Under a robot's hip servo hangs the whole leg, which turns through 180° about an upright axis. Something must keep the leg's tilting moment, about 0.65 N m, off the servo's small output shaft.

Datum: the axis, at the servo's flat deck; z up into the servo, y toward its motor end.
- Servo case: 19 mm wide, ending at y -9.5; its edges at the deck are rounded 1.2 mm. A round cover, 16.4 mm across and centred on y 18, stands 0.8 mm out of the deck.
- Horn: 19 mm across, turns with the leg.
- Leg's bracket: flat face at z -5.3, turning.
- Pelvis plate: from z -4.3 to -2.8, with a round-ended notch 24.2 mm wide, open toward the torso's side.
- Side wall: closes the notch; inner face 10.5 mm from the axis, outer face 12 mm. It has an opening 13 mm wide, up to z 3.5.

Dry, no lubrication; 1,000 a year.

A tilting leg presses on one edge of whatever lies between bracket and deck, so I fill that gap with a ring as wide as the notch allows: 24 mm outside, with a 19.6 mm bore that clears the horn. It is 5.2 mm high, which leaves 0.1 mm of end play. Acetal slides dry on aluminium, and moulding gives ring, collar and lugs in one piece.

The ring's lower part lies in the pelvis notch. Above it a collar, 20.8 mm across its flats, rests over the plate; the flats bear on the side wall and stop the bearing from turning or sliding out. The ring itself passes into the wall's opening.

Three lugs, 3 mm high, hold the case's end and both flanks with 0.1 mm of play each. The leg's tilt thus reaches the frame through the servo's case. The ring reaches out past the case, whose flat deck ends 9.5 - 1.2 = 8.3 mm from the axis on three sides, and can tip over that edge. This leaves the output shaft an axial pull of up to about 650 / 8.3 = 78 N, still to be tested. The fourth side stays open for the motor end, and a shallow relief there clears the round cover.

The ring tapers 1° to leave the mould.

CAD program (build123d, mm):

```python
"""Yaw bearing. The servo's deck lies on z = 0, between three lugs, with its motor end toward +y. The collar's flats bear on the side plate"""

import math
from build123d import *

T = 1.5  # pelvis plate and side wall
SERVO_W = 19
SERVO_H = 36
DECK = SERVO_H / 2 - 0.8
GEAR_COVER = 17
SPAN = 22.5  # from the middle of the servo's height to the leg's bracket
HIP_X = 33.5
TORSO_X = 45.5
PELVIS = 1
YAW_RING, YAW_BORE, YAW_DRAFT = 24, 19.6, 1
YAW_H = SPAN - DECK - 0.1  # less its end play
YAW_PLAY = 0.2  # on the servo's case, and in the frame
YAW_LUG, YAW_LUG_H = 10, 3
DOWN = (Align.CENTER, Align.CENTER, Align.MAX)


def gear_cover_room():
    """Where the servo's round cover stands out of its deck."""
    with BuildPart() as room:
        with Locations((0, GEAR_COVER + 1, 0)):
            Cone(GEAR_COVER / 2, GEAR_COVER / 2 + 0.2, 1.1, align=DOWN)
    return room.part


pocket, relief, lead = SERVO_W + YAW_PLAY, gear_cover_room(), 0.3
inner, outer, slope = YAW_BORE / 2, YAW_RING / 2, (YAW_H - lead) * math.tan(math.radians(YAW_DRAFT))
with BuildPart() as bearing:
    with BuildSketch():  # collar
        RectangleRounded(2 * (TORSO_X - T - HIP_X) - YAW_PLAY, YAW_RING + 1, 2)
        Circle(inner + 0.3, mode=Mode.SUBTRACT)
    extrude(amount=DECK - SPAN + PELVIS + T + YAW_PLAY)
    with BuildSketch(Plane.XZ):  # ring
        Polygon((inner, 0), (inner - slope, lead - YAW_H), (inner - slope + lead, -YAW_H), (outer - slope - lead, -YAW_H), (outer - slope, lead - YAW_H), (outer, 0), align=None)
    revolve(axis=Axis.Z)
    with BuildSketch():  # lugs
        Rectangle(YAW_RING + 1, YAW_LUG)
        Rectangle(YAW_LUG, YAW_RING, align=(Align.CENTER, Align.MAX))
        Circle(YAW_RING / 2, mode=Mode.INTERSECT)
        Rectangle(pocket, pocket, mode=Mode.SUBTRACT)
        Circle(YAW_BORE / 2, mode=Mode.SUBTRACT)
    extrude(amount=YAW_LUG_H)
    add(relief, mode=Mode.SUBTRACT)

result = bearing.part
```
